A toy's three AA cells stand in a moulded bay. This contact ends the row: one copy meets a cell's plus nub, another carries a coil spring soldered to it. Heights are from the bay's floor, sideways sizes from the cell's axis.
- Cell axis 7.2 mm up; nub 5.1 mm across, spring 4.6 mm. They press with up to 4.9 N.
- Two hooked ribs on the end wall, 10 mm high, stand 12.6 mm apart at their tops and 12.4 at the floor. Their hooks leave a gap of 0.3 to 0.7 mm to the wall.
- The floor is 1.7 mm thick, with two slots of 2.2 by 1.0 mm against the wall, 5.1 mm to each side.
- At the plus end a guard 5.2 mm wide stands on the floor in the middle, 3.2 mm high.
- The door closes 15 mm up.
- A lead is soldered on below the floor. Current is up to 1.1 A.
- It goes in from the open side, without screws.
- 400,000 a year.

The coil spring supplies the contact force, so this part can be a flat plate. It is stamped from 0.25 mm phosphor bronze strip and nickel plated, with no bends.

Two legs, each 2 mm wide, slide down behind the hooked ribs and through the slots. Below its shoulders the plate is 12.2 mm wide, between ribs at least 12.4 mm apart. A barb of 0.45 mm on each leg is forced through the 2.2 mm slot and catches under the floor. The legs reach 3.2 mm below it, where the lead is soldered. Below the barb each is 1.7 mm wide, a section of 1.7 × 0.25 = 0.43 mm², so even one leg carries 1.1 A at 2.6 A/mm².

The middle tongue is 6.4 mm wide, enough for the nub or the spring. It hangs from a bar at the top, reaches 11 mm down from the top edge and ends 3.7 mm above the floor, 0.5 mm clear of the guard. The top edge lies 0.3 mm below the door.

The bar has a shoulder at each end to rest on the ribs: 0.7 mm out to each side, so 13.6 mm across in all, and 4.6 mm deep from the top edge, which ends 0.1 mm above the ribs. So the plate can sink by no more than that 0.1 mm. Without shoulders the guard stops it after 0.5 mm at the plus end, but at the spring end a cell being put in can push it 2.0 mm down, until the legs meet the gearbox's rim 5.2 mm under the floor, and the spring goes with it.

CAD program (CadQuery, mm):

```python
"""Terminal contact. Its origin is the middle of its top edge, 14.7 mm above the bay's floor; BAY_Z and CONTACT_TOP are the depths of that floor and that edge in the toy."""

import cadquery as cq

BAY_Z = -16
BAY_WALL = 1.7
CELL_PITCH = 14.8
CONTACT_T, CONTACT_TOP, CONTACT_L, CONTACT_LEG, CONTACT_LEG_X, CONTACT_BAR, TONGUE_W, TONGUE_L = 0.25, -30.7, 19.6, 2, 5.1, 2.2, 6.4, 11
CONTACT_SHOULDER, CONTACT_LIP_H = 0.7, 10  # how far a shoulder stands out, and the height of the hooked ribs it rests on


def leg_x(cells):
    return CONTACT_LEG_X + (cells - 1) * CELL_PITCH / 2


def contact_outline(cells):
    """A bar with a shoulder and a barbed leg at each end. X runs toward the bay's floor."""
    y, half, catch = leg_x(cells), CONTACT_LEG / 2, BAY_Z + BAY_WALL + 0.1 - CONTACT_TOP
    outer, inner, rest = y + half, y - half, BAY_Z - CONTACT_LIP_H - 0.1 - CONTACT_TOP
    leg = [(0, outer + CONTACT_SHOULDER), (rest, outer + CONTACT_SHOULDER), (rest, outer), (CONTACT_L - 1, outer), (CONTACT_L, outer - 0.3), (CONTACT_L, inner + 0.3), (catch + 2, inner + 0.3), (catch + 0.5, inner - 0.45), (catch, inner - 0.45), (catch, inner), (CONTACT_BAR, inner)]
    return leg + [(x, -y) for x, y in reversed(leg)]


def tongue_places(cells):
    return [(k - (cells - 1) / 2) * CELL_PITCH for k in range(cells)]


cells = 1

strip = cq.Workplane("XY").polyline(contact_outline(cells)).close().extrude(CONTACT_T)
tongues = (
    cq.Workplane("XY")
    .pushPoints([(TONGUE_L / 2, y) for y in tongue_places(cells)])
    .rect(TONGUE_L, TONGUE_W)
    .extrude(CONTACT_T)
)

result = strip.union(tongues)
```
